A table speaker has a wooden outer sleeve that slides 70 mm forward off the cabinet inside it. This part is the sleeve's bottom. Measure from the finished sleeve's front edge and its centre line.

- The sleeve is 410 mm wide and 190 deep. Solid edge strips, 2 mm thick, are added at front and rear.
- A 6 mm front plate, 1 mm behind the front edge, must be located by this part. The plate reaches to 6 mm from the sleeve's outer faces.
- The side walls are 12 mm thick. Only a thin line may show at the corners.
- The cabinet stands on its own feet. Two of them, rubber and 20 mm across, pass through this part, 150 mm each side of centre and 48 mm back when closed. They are also the stop when open, and each may strike with 700 N. When closed they must not touch.
- The cabinet's underside is 13 mm above the sleeve's lower face.
- Living-room use; 2,000 a year.

A solid board this deep would swell and shrink with the seasons, so I use 12 mm plywood, bought veneered in walnut, then routed and lacquered. It leaves 1 mm under the cabinet.

The panel is 186 mm deep; the edge strips make up the 190. Its outer 6 mm is mitred at both ends, so the corner shows a thin line. The inner 6 mm is stepped back there for the side walls, and 5 mm at the front edge. With the 2 mm strip that makes the 7 mm rebate for the front plate.

The feet run in two slots, 22 mm wide and 91 long, with 1 mm clear on each side. They start 37 mm from the sleeve's front, 1 mm ahead of the closed feet, and their rear ends meet the feet after exactly 70 mm.

A 700 N knock bears on 20 x 12 mm of edge, about 3 MPa. The 60 mm of wood behind each slot sees 700/(2 x 60 x 12) = 0.5 MPa in shear.

The model, in CadQuery:

```python
"""Sleeve bottom, lying on its outer face. y = 0 is the panel's own front edge, 2 mm behind the finished sleeve's front."""

import cadquery as cq

WIDTH = 410
RIM = 6  # the mitred outer half of a wall
WALL = 12
THIN = 6
SLEEVE_D = 190
LIP_T = 2
INSET = 1
TRAVEL = 70
STOP_D = 20
STOP_X = 150
STOP_Y = 48
STOP_PLAY = 1


def mitred_wall(length, depth, shoulder, front, back):
    """A wall lying on its outer face: the outer half is mitred, the inner half is set back by shoulder at both ends, and by front and back at those edges (back is 0 here)."""
    outer = (
        cq.Workplane("XZ")
        .polyline([
            (-length / 2, 0),
            (length / 2, 0),
            (length / 2 - RIM, RIM),
            (-length / 2 + RIM, RIM),
        ])
        .close()
        .extrude(-depth)
    )
    inner = (
        cq.Workplane("XY", origin=(0, front, RIM))
        .box(length - 2 * shoulder, depth - front - back, WALL - RIM, centered=(True, False, False))
    )
    return outer.union(inner)


SLEEVE_LONG = (WIDTH, SLEEVE_D - 2 * LIP_T, RIM, INSET + THIN - LIP_T, 0)

# the front feet pass through these slots, whose ends stop the sleeve
slots = (
    cq.Workplane("XY")
    .pushPoints([(side * STOP_X, STOP_Y - LIP_T + (TRAVEL - STOP_PLAY) / 2) for side in (-1, 1)])
    .slot2D(TRAVEL + STOP_D + STOP_PLAY, STOP_D + 2 * STOP_PLAY, angle=90)
    .extrude(WALL)
)

result = mitred_wall(*SLEEVE_LONG).cut(slots)
```
